A chain pulley in a forklift's mast turns on a roller bearing with a 30 mm bore and a width of 34 mm, in the middle between two 12 mm cheeks that stand 82.6 mm apart and are bored to 30 mm. The pin through them carries 26 kN when the relief valve opens. Spacers fill the room beside the bearing. A lifting plunger stands 14 mm off the outer cheek's face, so the pin has to go in from the inner side, and it must come out again for a new bearing. Indoor use, 200 pins a year.

The load sits in the middle of a 94.6 mm span between the cheeks' centres. Spread over the bearing's 34 mm, it bends the pin with 13 kN x (47.3 - 8.5) mm = 504 Nm. A pin of 29.98 mm then sees 191 MPa. Plain S355 would keep a factor of only 1.8 at the relief, and the pin is loaded anew at every lift, so I use 42CrMo4, turned and blackened.

A head 44 mm across and 4 thick stops the pin at the inner cheek. The other end has an M12 thread, 26 deep, for a screw with a washer, which stay within the 14 mm before the plunger. The screw is longer than that gap, so the plunger must be moved clear before the pin comes out. The shank is 107 mm long, 0.4 more than the cheeks and the gap between them, so the washer tightens against the pin and doesn't squeeze the cheeks. The edges have 1 mm chamfers, to start it through spacers and bearing.

The model, in FreeCAD:

```python
"""Pulley pin."""

import FreeCAD as App
import Part
from FreeCAD import Vector

NECK = 22
SHEAVE_BEARING = (30, 55, 34)
SLEEVE = (36, 24)
PITCH = {3: 0.5, 4: 0.7, 5: 0.8, 6: 1, 8: 1.25, 10: 1.5, 12: 1.75, 16: 2, 20: 2.5, NECK: 1.5, 24: 3}
Z = Vector(0, 0, 1)


def tapped(d, start, way, depth, pitch=None):
    """A blind thread, with the core hole and the drill's point below it."""
    pitch = pitch or PITCH[d]
    core, end = (d - pitch) / 2, depth + 2 * pitch
    hole = turned([(0, 0), (d / 2, 0), (d / 2, depth), (core, depth), (core, end), (0, end + 0.6 * core)])
    hole.Placement = App.Placement(start, App.Rotation(Z, way))
    return hole


def turned(points):
    """A round piece from its half section (radius, height)."""
    outline = Part.makePolygon([Vector(r, 0, z) for r, z in points + points[:1]])
    return Part.Face(outline).revolve(Vector(0, 0, 0), Z, 360)


def eased(points, c=1):
    """A half section, drawn anticlockwise, with a lead-in chamfer on each outside corner."""
    out = []
    for before, corner, after in zip([points[-1]] + points, points, points[1:] + points[:1]):
        p = Vector(corner[0], corner[1], 0)
        a, b = Vector(before[0], before[1], 0) - p, Vector(after[0], after[1], 0) - p
        if corner[0] and b.cross(a).z > 0 and abs(a.dot(b)) < 1e-6 and min(a.Length, b.Length) > 2.2 * c:
            for v in (a, b):
                q = p + v * (c / v.Length)
                out.append((q.x, q.y))
        else:
            out.append(corner)
    return out


def pin_section(d, length, head=4, lip=4):
    """A headed pin; a screw and a washer close its other end."""
    return eased([(0, -head), (d / 2 + lip, -head), (d / 2 + lip, 0), (d / 2, 0), (d / 2, length), (0, length)])


HANGER_T = 12
STACK_HALF = SHEAVE_BEARING[2] / 2 + SLEEVE[1] + 0.3
PULLEY_PIN = pin_section(SHEAVE_BEARING[0] - 0.02, 2 * (STACK_HALF + HANGER_T) + 0.4, lip=7)
section = PULLEY_PIN
thread = 12

part = turned(section)
part = part.cut(tapped(thread, Vector(0, 0, max(z for _, z in section)), Z * -1, 2 * thread + 2))

result = part
Part.show(result)
```
